- The handle of a walking tiller, for either hand or both.
- Datum: the base of the upright control head, a steel box 60 mm wide, 40 mm deep and 99 mm high.
- Two thumb buttons sit on the head's front, 28 and 63 mm above the base. Both should be reachable without letting go.
- Below the head runs the tiller's arm, 50 mm wide, with a flat upright front for 110 mm. That front lies 2 mm ahead of the head's middle.
- Force: up to 300 N by one hand, at the outermost point.
- Gloved hands must fit through.
- Indoors, painted with the tiller.
- Yearly need: 300.

One closed oval gives a grip on each side and has no free ends to catch clothing. The upper run meets the head's sides 46 mm above the base, midway between the buttons, so a thumb reaches both. The lower run crosses the arm's front 88 mm below the base and is welded there, so each grip is held at two places.

The tube is 16 mm with a 2 mm wall. With 300 N at one end, each leg carries 150 N at about 122 mm, which gives some 67 MPa. The runs are 134 mm apart, leaving 118 mm clear for a glove, and the loop is 320 mm wide. Both half turns have the same 67 mm radius, over four times the tube's diameter, so one bending tool makes the piece in S235. The two ends stop 60 mm apart, against the head.

The part in build123d (millimetres):

```python
"""Tiller loop, drawn flat: y is up, and the origin is the middle of the upper run, 46 above the base of the control head."""

from build123d import *

GRIP_W = 60
LOOP_D = 16
LOOP_WALL = 2
LOOP_R = 67
LOOP_HALF = 85

with BuildPart() as loop:
    with BuildLine() as path:
        Line((GRIP_W / 2, 0), (LOOP_HALF, 0))
        CenterArc((LOOP_HALF, -LOOP_R), LOOP_R, 90, -180)
        Line((LOOP_HALF, -2 * LOOP_R), (-LOOP_HALF, -2 * LOOP_R))
        CenterArc((-LOOP_HALF, -LOOP_R), LOOP_R, -90, -180)
        Line((-LOOP_HALF, 0), (-GRIP_W / 2, 0))
    with BuildSketch(Plane.YZ.offset(GRIP_W / 2)):
        Circle(LOOP_D / 2)
        Circle(LOOP_D / 2 - LOOP_WALL, mode=Mode.SUBTRACT)
    sweep(path=path.wire())

result = loop.part
```
